The tether of an underwater vehicle pulls on a swinging loop above the hull, 20 loops a year, in sea water. From the loop's pivot axis, its ends turn on 9 mm bushes, each 3.8 mm long, on the outer faces of a fork 74 mm wide; floats leave 90 mm of width for the loop, and a thimble for 6 mm rope hooks on its crown, which must stay central. The pull reaches 1,200 N, from straight up to level astern, and for the latter the loop comes to rest 30° above level on two 6 mm pins, 19.3 mm behind and 1.4 mm below the pivot.

A rod bent in one piece has no weld to crack under a snag load. I use 8 mm bright-drawn stainless 316, bent cold at 12 mm radius so that it keeps its drawn strength.

The crown is a gable of 20° on each side, so the thimble slides to the middle. It stands 75 mm from the pivot, and the loop is 86 mm wide over its legs. The ends are hammered to 3.2 x 15.7 mm, which fits the bushes with 0.6 mm of end play, and drilled 9.3 mm. The flats are 28 mm long, so the legs meet the stop pins on edge, where they are deepest.

The crown is the worst place. As a beam over the 78 mm between the legs it would see 1,200 x 78 / 4 = 23 N m, or 460 MPa; the fork keeps the legs apart, which I estimate brings that to 380. That holds for a straight rod: the 12 mm bend adds a third on its inside, which makes 505. Drawn 316 yields near 450 MPa, so the skin there has no margin. The whole section folds only at 450 x 8³ / 6 = 38 N m, against 23 at most, so the loop should hold, but it needs a proof load, and a check afterwards that it has kept its shape.

The part in CadQuery (millimetres):

```python
"""Tether bail. Both ends are hammered flat for the bushes.

The origin is the end of one leg, and x runs along that leg toward the crown.
The pivot axis runs along y at x = 9; the other leg lies at y = 77.8.
"""

from math import cos, radians, sin, tan
import cadquery as cq

BAIL_D = 8
BAIL_HALF = 37
BUSH_D = 9
BUSH_PLAY = 0.3
BAIL_LEG = 62
BAIL_GABLE = 20
BAIL_R = 12
BAIL_FLAT = 28
BAIL_EDGE = 9


def route_path(route):
    """The centre line of a bent rod, from the origin along +x; a length is a straight, (angle, radius) a bend toward +y."""
    path, heading = cq.Workplane("XY"), 0
    for step in route:
        a = radians(heading)
        if isinstance(step, tuple):
            angle, radius = step
            heading += angle
            b = radians(heading)
            path = path.tangentArcPoint((radius * (sin(b) - sin(a)), radius * (cos(a) - cos(b))))
        else:
            path = path.line(step * cos(a), step * sin(a))
    return path.wire()


BAIL_FLAT_T, BAIL_FLAT_W = 0.4 * BAIL_D, 1.96 * BAIL_D
BUSH_L = BAIL_FLAT_T + 2 * BUSH_PLAY
BAIL_SPAN = 2 * BAIL_HALF + BUSH_L
BAIL_SHOULDER, BAIL_APEX = BAIL_R * tan(radians(45 - BAIL_GABLE / 2)), BAIL_R * tan(radians(BAIL_GABLE))
BAIL_ROOF = BAIL_SPAN / 2 / cos(radians(BAIL_GABLE)) - BAIL_SHOULDER - BAIL_APEX
BAIL_ROUTE = [BAIL_EDGE + BAIL_LEG - BAIL_SHOULDER, (90 - BAIL_GABLE, BAIL_R), BAIL_ROOF, (2 * BAIL_GABLE, BAIL_R), BAIL_ROOF, (90 - BAIL_GABLE, BAIL_R), BAIL_EDGE + BAIL_LEG - BAIL_SHOULDER]

blend = BAIL_FLAT + 1.2 * BAIL_D
bail = (
    cq.Workplane("YZ")
    .circle(BAIL_D / 2)
    .sweep(route_path(BAIL_ROUTE))
    .cut(cq.Workplane("XY").box(2 * blend, 3 * BAIL_SPAN, 2 * BAIL_D))
)

flat = cq.Sketch().rect(BAIL_FLAT_T, BAIL_FLAT_W).vertices().fillet(0.45 * BAIL_FLAT_T).reset()
rod = cq.Sketch().circle(BAIL_D / 2)
for y in (0, BAIL_SPAN):
    plane = cq.Workplane("YZ", origin=(BAIL_FLAT, y, 0))
    neck = plane.placeSketch(flat, rod.moved(cq.Location((0, 0, blend - BAIL_FLAT)))).loft()
    end = cq.Workplane("YZ", origin=(BAIL_FLAT, y, 0)).placeSketch(flat).extrude(-BAIL_FLAT)
    bail = bail.union(neck).union(end)

pivot = (
    cq.Workplane("XZ", origin=(BAIL_EDGE, 0, 0))
    .circle((BUSH_D + BUSH_PLAY) / 2)
    .extrude(2 * BAIL_SPAN, both=True)
)
result = bail.cut(pivot)
```
